Users of a microplate reader reach the space above the plate through a hinged door over the housing's top front corner. Distances are in mm from the hinge axis.
- The door lies flush in a recess 147 wide at its lower edge, widening upward by 1° a side, with R12 lower corners. That edge is 148 below the axis and 153 in front of it.
- The housing's top is 6.1 above the axis and arched at R3000, with its crest 82 behind the axis; its front leans back 1.5°; R28 joins them. From side to side the front bows out by 4 over a width of 367, most at the housing's middle, which is 38 left of the door's.
- Two rubber bumpers in the recess, 108 in front of the axis, end 3.3 below the outer surface.
- Two 4 mm rods, end to end, form the hinge. They are held 87.5 either side of the middle.
- The hinge turns in a trough whose walls stay at least 6.4 from the axis. The trough's back leans 35° from upright and stops the door at 125°, where it must stay by itself.
- It opens without tools, by its lower edge, with less than 10 N.
- It is wiped with detergent or 70% ethanol.
- Yearly need: 1,200.

The door has to continue the housing's curves and carry its own hinge, so I mould it in PC-ABS as one piece.

The skin is 3.3 mm thick, because the bumpers end 3.3 mm below the surface: so the door rests on them when flush. Its weight puts only 0.15 x 9.81 x 109 / 108 = 1.5 N on them, which hardly dents rubber. With a skin of 3.5 mm, the shut door would stand 0.2 mm proud at the bumpers and 0.2 x 147 / 108 = 0.3 mm at its lower edge. A gap of 1.2 mm at the sides and the lower edge keeps them from rubbing.

The rear edge is rolled to a radius of 6 mm about the axis, which leaves at least 0.4 mm in the trough. Eight ribs, bored 4.1 mm, take the rods, four ribs to each.

No catch or spring is needed. The skin weighs about 279 x 148 x 3.3 mm x 1.1 g/cm³ = 0.15 kg, with its centre of mass some 109 mm in front of the axis and 38 mm below. Lifting the lower edge takes 0.15 x 9.81 x 109 / 153 = 1.0 N. At 125° the centre of mass is about 16° past upright, so the door leans on its stop.

The model, in CadQuery:

```python
"""Access door, as it sits in the housing: x = y = 0 is the housing's middle, z = 0 the table, and the front looks to -y.
The hinge axis lies at y = -82, z = 320.8, and the door's middle at x = 38."""

from math import cos, radians, sin, tan
import cadquery as cq

WIDTH, DEPTH, HEIGHT = 391, 472, 328
SEAM = 134
BEVEL_X, BOW, CROWN_R, NOSE_R = 12, 4, 3000, 28
DRAFT, UPPER_DRAFT = 1, 1.5
LID_X, LID_W, LID_BOTTOM, LID_R, LID_T, LID_GAP = 38, 147, 172.5, 12, 3.3, 1.2
KNUCKLE_R = 6
KNUCKLE_T = 3.4
KNUCKLE_X = (22.4, 39.4, 56.4, 73.4)
PIN_D = 4
HINGE_Y = -82
HINGE_Z = HEIGHT - HINGE_Y**2 / (2 * CROWN_R) - KNUCKLE_R - 0.1


def slope(degrees):
    return tan(radians(degrees))


def hull_section(x, inset, bow):
    lean = slope(UPPER_DRAFT)
    tilt = radians(UPPER_DRAFT) * ((x > 0) - (x < 0))
    half, rise = DEPTH / 2 - BOW + bow - inset, HEIGHT - SEAM - inset
    start, end = -10, half - rise * lean
    edge = rise - end**2 / (2 * CROWN_R)
    left, right = (-(half - edge * lean), edge), (half - edge * lean, edge)
    profile = (
        cq.Workplane("XY")
        .polyline([left, (-half - 10 * lean, start), (half + 10 * lean, start), right])
        .threePointArc((0, rise), left)
        .close()
    )
    section = profile.val().fillet2D(NOSE_R - inset, profile.vertices(">Y").vals())
    plane = cq.Plane(origin=(x, 0, SEAM), xDir=(0, 1, 0), normal=(cos(tilt), 0, sin(tilt)))
    return section.moved(cq.Location(plane))


def hull(t):
    """The upper housing's outer body between its bevels, or what lies t inside it: bowed ends and an arched top."""
    x_in = WIDTH / 2 - BEVEL_X - 0.57 * t
    sections = [hull_section(x, t, bow) for x, bow in ((-x_in, 0), (0, BOW), (x_in, 0))]
    return cq.Workplane(obj=cq.Solid.makeLoft(sections))


def well(inset):
    """The access door's outline, inset, as a drafted prism."""
    half, bottom = LID_W / 2 - inset, LID_BOTTOM + inset
    side = [(half + (z - LID_BOTTOM) * slope(DRAFT), z) for z in (bottom, HEIGHT + 20)]
    return (
        cq.Workplane("XZ")
        .polyline([(LID_X + x, z) for x, z in side] + [(LID_X - x, z) for x, z in side[::-1]])
        .close()
        .extrude(DEPTH / 2 + 10)
        .edges("|Y")
        .edges("<Z")
        .fillet(LID_R - inset)
    )


def make_access_door():
    axis = cq.Workplane("YZ", origin=(LID_X, HINGE_Y, HINGE_Z))

    # hinge ribs
    knuckle = axis.circle(KNUCKLE_R).extrude(LID_W, both=True)
    web = (
        axis.polyline([
            (0, 0),
            (0, 3),
            (-KNUCKLE_R - 1.3, 3),
            (-KNUCKLE_R * cos(radians(20)), -KNUCKLE_R * sin(radians(20))),
        ])
        .close()
        .extrude(LID_W, both=True)
    )
    ribs = (
        cq.Workplane("XY", origin=(LID_X, HINGE_Y, HINGE_Z - KNUCKLE_R - 0.5))
        .pushPoints([(side * x, 0) for side in (-1, 1) for x in KNUCKLE_X])
        .rect(KNUCKLE_T, 30)
        .extrude(2 * KNUCKLE_R + 1, taper=-DRAFT)
        .intersect(knuckle.union(web))
    )

    # rolled rear edge, a quarter ring about the hinge axis
    inner, mid = KNUCKLE_R + 0.1 - LID_T, cos(radians(45))
    roll = (
        axis.moveTo(0, inner)
        .lineTo(0, KNUCKLE_R)
        .threePointArc((KNUCKLE_R * mid, KNUCKLE_R * mid), (KNUCKLE_R, 0))
        .lineTo(inner, 0)
        .threePointArc((inner * mid, inner * mid), (0, inner))
        .close()
        .extrude(LID_W, both=True)
    )

    # housing skin in front of the hinge
    front = cq.Workplane("XY", origin=(LID_X, HINGE_Y, SEAM)).box(
        1.5 * LID_W, DEPTH, HEIGHT, centered=(True, False, False)
    ).translate((0, -DEPTH, 0))
    skin = hull(0).intersect(front).cut(hull(LID_T))

    pin = axis.circle((PIN_D + 0.1) / 2).extrude(LID_W, both=True)
    return skin.union(roll).union(ribs).intersect(well(LID_GAP)).cut(pin)


result = make_access_door()
```
